An encoder clamped on a motor shaft must be kept from turning, yet its case has to follow the shaft's runout of 0.03 mm at 6000 rpm with no more than 2 N on its bearings. From the shaft's axis, the encoder has two M2.5 threads at 13.5 mm above and below, in 5.6 mm lands that stand 1 mm proud of its 35 mm case, and the housing has two posts with M3 threads at 26 mm to the left and right, nearly in the same plane; the 8 mm shaft passes through the middle, the end of the encoder's turning 12 mm hub lies level with its threaded faces, and the housing leaves 63 mm in width at the posts and 52 mm in height. Fitters need to turn the encoder by at least 5° each way before they tighten it. The yearly need is 20,000.

Plain straps from case to posts would be stiff along their length, so one direction of runout would load the bearings. Here two pairs of beams cross at right angles. One pair joins a middle plate to a floating frame, the other joins the frame to two ears, and each gives where the other is stiff. Against rotation both pairs are loaded along their length and hold.

All of it is one flat stamping in 0.3 mm 301 spring strip. The beams are 1.2 mm wide, and the shorter pair is free over about 18.5 mm. With rigid roots that pair has 2 × 12 × 195,000 × 0.0432 / 18.5³ = 32 N/mm, so 0.03 mm costs 1 N at most.

The ears have curved slots, 3.4 mm wide, that allow 6° each way. A 16 mm hole keeps 2 mm outside the hub's end, and the corners at the beams are rounded to 0.3 mm.

The model, in build123d:

```python
"""Encoder tether."""

from build123d import *

tether_span = 52
encoder_screw_span = 27
tether_t, tether_bore, tether_plate, tether_frame, tether_frame_r = 0.3, 16, (22.8, 32.8), (39, 46), 5
beam_w, beam_gap, beam_root, outer_beam_from, outer_beam_to, ear_w = 1.2, 0.8, 3, 4.5, -14, 7.4
phase_trim = 6

ears = [Edge.make_circle(tether_span / 2, start_angle=angle - phase_trim, end_angle=angle + phase_trim) for angle in (0, 180)]
(plate_w, plate_h), span = tether_plate, beam_w + beam_gap
inner_y, outer_x, low = plate_h / 2 + beam_gap, tether_frame[0] / 2 + beam_gap, (Align.MIN, Align.MIN)
with BuildPart() as tether:
    with BuildSketch() as outline:
        RectangleRounded(*tether_frame, tether_frame_r)
        Rectangle(plate_w + 2 * beam_gap, 2 * (inner_y + span), mode=Mode.SUBTRACT)
        Rectangle(plate_w, plate_h)
        with PolarLocations(0, 2):
            with Locations((-plate_w / 2 - beam_gap, inner_y)):  # inner beam, from the frame to a root on the plate
                Rectangle(plate_w + beam_gap, beam_w, align=low)
            with Locations((plate_w / 2 - beam_root, plate_h / 2)):
                Rectangle(beam_root, span, align=low)
            with Locations((outer_x, outer_beam_to)):  # outer beam, from a root on the frame to the ear
                Rectangle(beam_w, outer_beam_from - outer_beam_to, align=low)
            with Locations((outer_x + beam_w, outer_beam_to)):
                Rectangle(2 * beam_root, beam_root, align=(Align.MAX, Align.MAX))
            with Locations((outer_x, outer_beam_from)):
                Rectangle(tether_span / 2 - outer_x, beam_root, align=low)
            with Locations((tether_span / 2, 0)):
                RectangleRounded(ear_w, 2 * (outer_beam_from + beam_root), 2)
        fillet(outline.vertices() - outline.edges().filter_by(GeomType.CIRCLE).vertices(), 0.3)
        Circle(tether_bore / 2, mode=Mode.SUBTRACT)
        for ear in ears:
            SlotArc(ear, 3.4, mode=Mode.SUBTRACT)
        with GridLocations(0, encoder_screw_span, 1, 2):
            Circle(2.9 / 2, mode=Mode.SUBTRACT)
    extrude(amount=tether_t)

result = tether.part
```
